The left mast starts as a leaning leg that stands on top of a rail. Your part fixes the two together. Datum: the middle of the leg's front face, at the rail's top.

The rail runs fore and aft, is 25.4 mm wide and has a T-slot along its top. The leg is also 25.4 mm wide; from the datum it leans 16° toward the robot's middle, which is to the right seen from the front. Its front face is upright and has a T-slot up its middle. Both slots take M5 nuts. The rail is free for at least 60 mm in front of the leg.

If someone leans on the bridge above, each foot sees 50 N fore or aft, 259 mm up: 13 N m. Two a year, outdoors.

The lean lies in the plane of the leg's front face, so I needn't fold at an odd angle. A flat strip with a kink in its outline, folded once at 90°, lies on both faces.

The kink must stay out of the bend. With a 10 mm inside radius in 5 mm sheet the bend ends 15 mm up, and the strip runs straight to 16 mm before it leans. From there its edges lean 19° and 20°, to bring it back to the leg's middle at the top; the row of holes leans 16°, like the leg. The strip is 25 mm wide, like the profile.

Three 5.5 mm holes at 25.4 mm pitch hold the leg and keep its angle. One more holds the foot to the rail, 24 mm forward, where the screw's head clears the bend. That hole is the weak section: 13 N m on 81 mm³ gives 160 MPa, so I choose S355. It is laser-cut, folded, then zinc plated.

CAD program (CadQuery, mm):

```python
"""Left mast foot."""

import math
import cadquery as cq

SPLICE_T = 5
M5_CLEAR = 5.5
P = 25.4
MAST_LEAN = 16
LEAN = cq.Vector(math.sin(math.radians(MAST_LEAN)), 0, math.cos(math.radians(MAST_LEAN)))
STRIP_W = 25
FOOT_HOLES, FOOT_L, FOOT_SCREW = (P, 2 * P, 3 * P), 36, 24


def make_left_mast_foot():
    half, straight = STRIP_W / 2, 3 * SPLICE_T + 1
    end, across = LEAN * (FOOT_HOLES[-1] + P / 2), cq.Vector(0, 1, 0).cross(LEAN) * half
    front = [
        (-half, 0),
        (half, 0),
        (half, straight),
        ((end + across).x, (end + across).z),
        ((end - across).x, (end - across).z),
        (-half, straight),
    ]
    bend = 3 * SPLICE_T  # outside radius

    sheet = (
        cq.Workplane("YZ", origin=(-2 * P, 0, 0))
        .moveTo(-FOOT_L, 0)
        .lineTo(-bend, 0)
        .tangentArcPoint((0, bend), relative=False)
        .lineTo(0, 4 * P)
        .lineTo(-SPLICE_T, 4 * P)
        .lineTo(-SPLICE_T, bend)
        .tangentArcPoint((-bend, SPLICE_T), relative=False)
        .lineTo(-FOOT_L, SPLICE_T)
        .close()
        .extrude(4 * P)
    )
    strip = cq.Workplane("XZ").polyline(front).close().extrude(2 * FOOT_L)
    mast_holes = (
        cq.Workplane("XZ")
        .pushPoints([((LEAN * s).x, (LEAN * s).z) for s in FOOT_HOLES])
        .circle(M5_CLEAR / 2)
        .extrude(SPLICE_T)
    )
    foot_hole = cq.Workplane("XY").center(0, -FOOT_SCREW).circle(M5_CLEAR / 2).extrude(SPLICE_T)

    return (
        sheet.intersect(strip)
        .edges("|Y")
        .filter(lambda e: e.Center().z > FOOT_HOLES[-1])
        .fillet(2)
        .cut(mast_holes)
        .cut(foot_hole)
    )


result = make_left_mast_foot()
```
